Backbone of a pipette's metering works. Heights from its foot, which stands on the handle's floor round an 11.2 hole; x right, y back; mm.

- Nose and stop nut: M11 × 0.75 from below; nut's top at 12.5, loaded 22 N down.
- Sprung sleeve, 9.1 across, stops upward at 30; a 6.4 rod head passes above it.
- Travelling nut, 8.2 across: underside 32 to 42, 17.6 long; its tongue, 3.2 wide to y 8.6 over the top 3, must not turn.
- Spindle collar, 9.6 across, underside 59.6: back it when pushed down.
- Bridge: seat at 61.1, screws 2.2 at x ±7.2, tips at 53.1; 20 N down.
- Axle 2 at y −10.5, end at 36; ring above from 40.9.
- Dowel 1 at (5.66, −6.39), end at 39; pinion from 43.65.
- Pusher 2.5 at (−6.6, −5.9), spring round it from 32.
- Handle grooves: 21.6 across floors, 3.6 wide, y −3.5.
- 121 °C steam; 50,000 yearly.

All stops of the metering stroke hang on this part, so it must keep its lengths through steam. PPS-GF40 does, and moulding puts every seat into one piece, parted at a 2 mm plate. An unscrewing core forms the M11 thread.

Below the plate hangs a barrel, 14.3 across at the top and 13.7 at the foot. The thread ends at 12.5 on a shoulder for the stop nut. The bore above narrows to 9.4, and the plate's 6.8 hole leaves the shoulder that stops the sleeve. At 22 N the foot bears on 48 mm², 0.5 MPa.

Above, two posts, 4.4 at the top and 5.0 at the root, carry the bridge. Walls brace them and guide the tongue; draft opens their gap from 0.1 to 0.2 a side. Two ribs end 0.1 under the spindle's collar.

Bosses hold axle and dowel; the axle's boss stays 0.6 below its ring. Ears with 0.1 play in the handle's grooves stop the frame turning.

The model, in OpenSCAD:

```openscad
// Frame. Heights here count from the handle's foot, 9 below the frame's own: take 9 off for those in the brief.

$fn = 96;
eps = 0.01;

DRAFT = 0.6;
SLOPE = tan(DRAFT);
GATE_ROOM = 0.6;
PLAY = 0.2;  // across a running fit
KNURLED = 0.02;
SEAM = 0.1;
STEPS = 50;  // of 0.02 microlitres in a turn; lock, clutch and counter drive have a tooth for each
FLOOR_H = 9;
GROOVE_X = 10.5;
GROOVE_Y = -3.5;
GROOVE_W = 3;
BOSS_D = 4.4;
BRIDGE_SCREW_L = 9.5;
BRIDGE_PILOT = 2;
HEAD_SINK = 1.9;
PLATE_H = 39;
PLATE_T = 2;
BRIDGE_H = 70.1;
BRIDGE_T = 3.4;
BARREL_D = 14.3;
POSTS = [[7.2, 0], [-7.2, 0]];
PLATE_FRONT = -13;
PLATE_BACK = 10.1;
PLATE_TOP = PLATE_H + PLATE_T;
BRIDGE_TOP = BRIDGE_H + BRIDGE_T;
THRUST_H = 68.6;
LEDGE_X = 4.4;
LEDGE_W = 2.4;
ROD_HEAD_D = 6.4;
TONGUE_W = 3.2;
SHAFT_THREAD = 11;
STOP_NUT_H = 17;
STOP_NUT_T = 4.5;
SPRING_BORE = 9.4;
STOP_NUT_TOP = STOP_NUT_H + STOP_NUT_T;
MODULE = 0.5;
GEAR_TEETH = 20;
PINION_TEETH = 8;
DRIVE_MODULE = 0.35;
DIGITS = 10;  // places on a ring; the fine ring has 0, 2, 4, 6, 8 twice round, and so turns five times to the wheel's once
COUNTER_Y = -DRIVE_MODULE * (STEPS + DIGITS) / 2;
RING_PITCH = 5;
DRUM_L = 2.6;
TOOTH_GAP = 0.15;
RINGS_H = BRIDGE_H - 4 * RING_PITCH - PLAY;
DIGIT_TURN = 360 / DIGITS;
PINION_AT = [0, COUNTER_Y] + MODULE * (GEAR_TEETH + PINION_TEETH) / 2 * [cos(DIGIT_TURN), sin(DIGIT_TURN)];
PINION_H = RINGS_H + DRUM_L + TOOTH_GAP;  // underside of the lowest pinion
AXLE_D = 2;
AXLE_BORE = 2.1;
AXLE_H = 45;
PIN_D = 1;
PIN_H = 48;
PUSHER_AT = [-6.6, -5.9];
PUSHER_D = 2.5;

// Revolves an outline of [diameter, height] about z.
module turn(points) {
    rotate_extrude() polygon([for (p = points) [p[0] / 2, p[1]]]);
}

// Round bosses or holes, d across at the start and narrowing toward the end.
module post(d, start, end, places = [[0, 0]], taper = DRAFT) {
    length = abs(end - start);
    end_d = d - 2 * length * tan(taper);
    for (p = places)
        translate([p[0], p[1], min(start, end)])
            cylinder(h = length, d1 = start < end ? d : end_d, d2 = start < end ? end_d : d);
}

// A convex outline that stands on the plate and narrows upward.
module drafted(h) {
    hull() {
        translate([0, 0, -eps]) linear_extrude(eps) children();
        translate([0, 0, h - eps]) linear_extrude(eps) offset(delta = -SLOPE * h) children();
    }
}

module both_sides() {
    children();
    mirror([1, 0, 0]) children();
}

function mirrored(points) =
    concat(points, [for (i = [len(points) - 1 : -1 : 0]) [-points[i][0], points[i][1]]]);

// A half size of the handle's inside at height h.
function widened(size, h) = size + SLOPE * (h - FLOOR_H);

// Frame plate and bridge: one outline round posts, pusher and axles, and two ears for the handle's grooves.
module plate_outline(h) {
    offset(r = 2) offset(delta = -2)
        polygon(mirrored([[3, PLATE_FRONT], [9, -8], [9.8, -2], [9.8, 2.2], [4.2, PLATE_BACK]]));
    translate([0, GROOVE_Y])
        square([2 * widened(GROOVE_X, h) - PLAY, 2 * widened(GROOVE_W / 2, h) - PLAY], center = true);
}

gap = TONGUE_W / 2 - 0.05;  // at the plate; draft opens it to a running fit at the tongue

// A drafted wall, with a notch on its inner side that widens upward.
module wall(h) {
    difference() {
        drafted(h)
            polygon([[gap, 0.8 - (6.2 - gap) * 0.5 / 2.1], [8.3, 1.3], [3.8, 9], [gap, 9]]);
        hull() {
            translate([0, 0, -2 * eps]) linear_extrude(eps) notch();
            translate([0, 0, h]) linear_extrude(eps) offset(r = SLOPE * h) notch();
        }
    }
}

module notch() {
    polygon([[0, 5.8], [3.4, 5.8], [7.32, -1.2], [0, -1.2]]);
}

module rib() {
    rise = SLOPE * (THRUST_H - PLATE_TOP);
    drafted(THRUST_H - SEAM - PLATE_TOP)
        translate([LEDGE_X - rise, -LEDGE_W / 2 - rise])
            square([2, LEDGE_W + 2 * rise]);
}

difference() {
    union() {
        translate([0, 0, PLATE_H]) linear_extrude(PLATE_T) plate_outline(PLATE_H);
        post(BARREL_D, PLATE_H + eps, FLOOR_H);
        post(BOSS_D, BRIDGE_H, PLATE_TOP - eps, POSTS, taper = -DRAFT);
        // walls that brace the posts and guide the nut's tongue
        translate([0, 0, PLATE_TOP]) both_sides() wall(BRIDGE_H - PLATE_TOP);
        // ribs whose ends back the spindle's collar when the wheel is pushed on
        translate([0, 0, PLATE_TOP]) both_sides() rib();
        // the axle stands on the floor of its bore, and the fine ring runs clear
        post(AXLE_D + 2.4, PLATE_TOP - eps, RINGS_H - GATE_ROOM, [[0, COUNTER_Y]]);
        post(PIN_D + 2.2, PLATE_TOP - eps, PINION_H, [PINION_AT]);
    }
    turn([[0, FLOOR_H - eps], [SHAFT_THREAD, FLOOR_H - eps], [SHAFT_THREAD, STOP_NUT_TOP],
          [SPRING_BORE + 0.4, STOP_NUT_TOP], [SPRING_BORE, PLATE_H], [ROD_HEAD_D + 0.4, PLATE_H],
          [ROD_HEAD_D + 0.4, PLATE_TOP + eps], [0, PLATE_TOP + eps]]);
    post(BRIDGE_PILOT, BRIDGE_H + eps, BRIDGE_TOP - HEAD_SINK - BRIDGE_SCREW_L - 0.5, POSTS);
    post(AXLE_BORE, AXLE_H, RINGS_H, [[0, COUNTER_Y]], taper = 0);
    post(PIN_D + KNURLED, PIN_H, PINION_H + eps, [PINION_AT], taper = 0);
    post(PUSHER_D + PLAY, PLATE_H - eps, PLATE_TOP + eps, [PUSHER_AT], taper = 0);
}
```
